Please design the lid for a hand opening of 206 x 82 mm in the flat sheet-steel roof of a vehicle's housing. Four M5 threads sit round the opening, 236 mm apart lengthwise and 102 mm across, centred on it, and the flat space around is 272 x 140 mm. The lid comes off only when someone needs the lifting eye, the plug or the screws beneath; otherwise it has to keep dust and fingers out and take a leaning hand. 160 a year.

A flat lid lying on the roof is enough, since it is opened seldom and carries little. Hinges and a latch would cost more and stand higher.

It measures 256 x 122 mm, which puts 10 mm of sheet outside every screw centre and overlaps the opening by 25 mm at the ends and 20 mm along the sides. The corners are rounded by 3 mm so they don't scratch.

The screws pass through 5.5 mm holes, the normal clearance for M5, which also takes up small errors in the threads' positions.

It is laser-cut from 2 mm DC01 and painted. There are no bends, and the lid is symmetrical, so it fits either way round.

The part in FreeCAD (millimetres):

```python
"""Hatch."""

import FreeCAD as App
import Part
from FreeCAD import Vector

CLEAR = {3: 3.4, 4: 4.5, 5: 5.5, 6: 6.6, 8: 9, 10: 11}  # ISO 273, medium
SKIN = 2
HATCH_L = 256
HATCH_W = 122
HATCH_RIM = 10


def corners(length, width):
    return [(x * length / 2, y * width / 2) for x in (-1, 1) for y in (-1, 1)]


HATCH_SCREWS = corners(HATCH_L - 2 * HATCH_RIM, HATCH_W - 2 * HATCH_RIM)

plate = Part.makeBox(HATCH_L, HATCH_W, SKIN, Vector(-HATCH_L / 2, -HATCH_W / 2, 0))
upright = [e for e in plate.Edges if abs(e.CenterOfMass.z - SKIN / 2) < 1e-6]
plate = plate.makeFillet(3, upright)

holes = [Part.makeCylinder(CLEAR[5] / 2, SKIN + 2, Vector(x, y, -1)) for x, y in HATCH_SCREWS]

result = plate.cut(holes)
Part.show(result)
```
